This bolt draws the two arms of a laboratory clamp together when a wing nut is turned.

- Datum: the outer face of the fixed arm, where the head bears. The sheet is 1.2 mm thick and its round back 10 mm wide.
- The hole there is 5.2 mm along the arm and 4.1 mm across. The bolt must not turn in it, but must be able to lean along the arm.
- It passes through a 4.4 mm slot in the moving arm.
- An M4 wing nut, 4.5 mm high, pushes a 0.8 mm washer. With glass of 12 to 40 mm, the washer's bearing face lies between 22 and 34 mm from the datum.
- Pupils force the nut to 0.5 N m, about 625 N. The arm tilts, so the washer bears on its rim, up to 4.5 mm off the axis.
- Wiped with water and ethanol; the thread may be oiled.
- 20,000 a year.

The off-centre washer bends the bolt, and that sets the size and the material. At 0.5 N m, 625 N at 4.5 mm off the axis makes 2.8 N m of bending. With the pull added, that is 765 MPa in the shank under the neck and about 840 MPa in the thread, taken at its 3.34 mm stress diameter. The bolt is 23MnB4, hardened to class 8.8 with at least 640 MPa of yield, so as drawn it is about 30% overloaded and bends for good. An oiled thread may bring 990 MPa.

Before it is made, the bolt must become M5, with a 4.4 mm shank and a 5.2 mm square neck. The hole then grows to 6.2 by 5.1 mm and the slot to 5.4 mm, and the bolt takes a 10 mm M5 washer and an M5 wing nut up to 5.5 mm high, which still fit on its length. The same 0.5 N m then pulls 500 N at 5 mm off the axis, about 370 MPa in the thread, or 430 MPa oiled, which class 8.8 bears. The oiled thread still needs a test.

The bolt is cold headed with a 4.2 mm square neck. Two of its flats press into the 4.1 mm width of the hole and stop it turning, while the 5.2 mm length leaves 1 mm for leaning. The neck is 2.5 mm long, enough to pass right through the sheet. The domed head is 9 mm across, within the arm's back.

The length under the head is 41.5 mm: at the far setting the nut ends 39.3 mm from the datum, still fully on the thread. The last 25 mm are threaded, which covers all these settings. The plain shank between is 3.45 mm.

The part in build123d (millimetres):

```python
"""Jaw bolt."""

from build123d import *

M4 = 4
BOLT_LENGTH, BOLT_THREAD, BOLT_SHANK_D = 41.5, 25, 3.45
BOLT_HEAD_D, BOLT_HEAD_H, BOLT_RIM = 9, 2.4, 0.8
BOLT_SQUARE, BOLT_NECK_H, BOLT_CORNER_R = 4.2, 2.5, 0.4  # the square neck keeps it from turning


def rounded_polygon(corners):
    """A face from (x, y, corner radius)."""
    with BuildSketch(mode=Mode.PRIVATE) as outline:
        Polygon(*[(x, y) for x, y, _ in corners], align=None)
        for x, y, r in corners:
            if r:
                fillet(outline.vertices().sort_by_distance((x, y, 0))[0], r)
    return outline.sketch


def turned(profile):
    """A round piece about z, from (radius, z, corner radius)."""
    with BuildPart() as piece:
        with BuildSketch(Plane.XZ):
            add(rounded_polygon(profile))
        revolve(axis=Axis.Z)
    return piece.part


def dome(d, high, rim):
    """A round head that stands on z = 0."""
    with BuildPart() as head:
        with BuildSketch(Plane.XZ):
            with BuildLine():
                Polyline((0, high), (0, 0), (d / 2, 0), (d / 2, rim))
                TangentArc((0, high), (d / 2, rim), tangent=(1, 0))
            make_face()
        revolve(axis=Axis.Z)
    return head.part


tip, start, r = -BOLT_LENGTH, BOLT_THREAD - BOLT_LENGTH, BOLT_SHANK_D / 2
head = dome(BOLT_HEAD_D, BOLT_HEAD_H, BOLT_RIM)
shank = turned([(0, 0, 0), (0, tip, 0), (M4 / 2 - 0.4, tip, 0), (M4 / 2, tip + 0.4, 0), (M4 / 2, start, 0), (r, start, 0), (r, 0, 0)])
with BuildPart() as bolt:
    add([head, shank])
    with BuildSketch():
        RectangleRounded(BOLT_SQUARE, BOLT_SQUARE, BOLT_CORNER_R)
    extrude(amount=-BOLT_NECK_H)

result = bolt.part
```
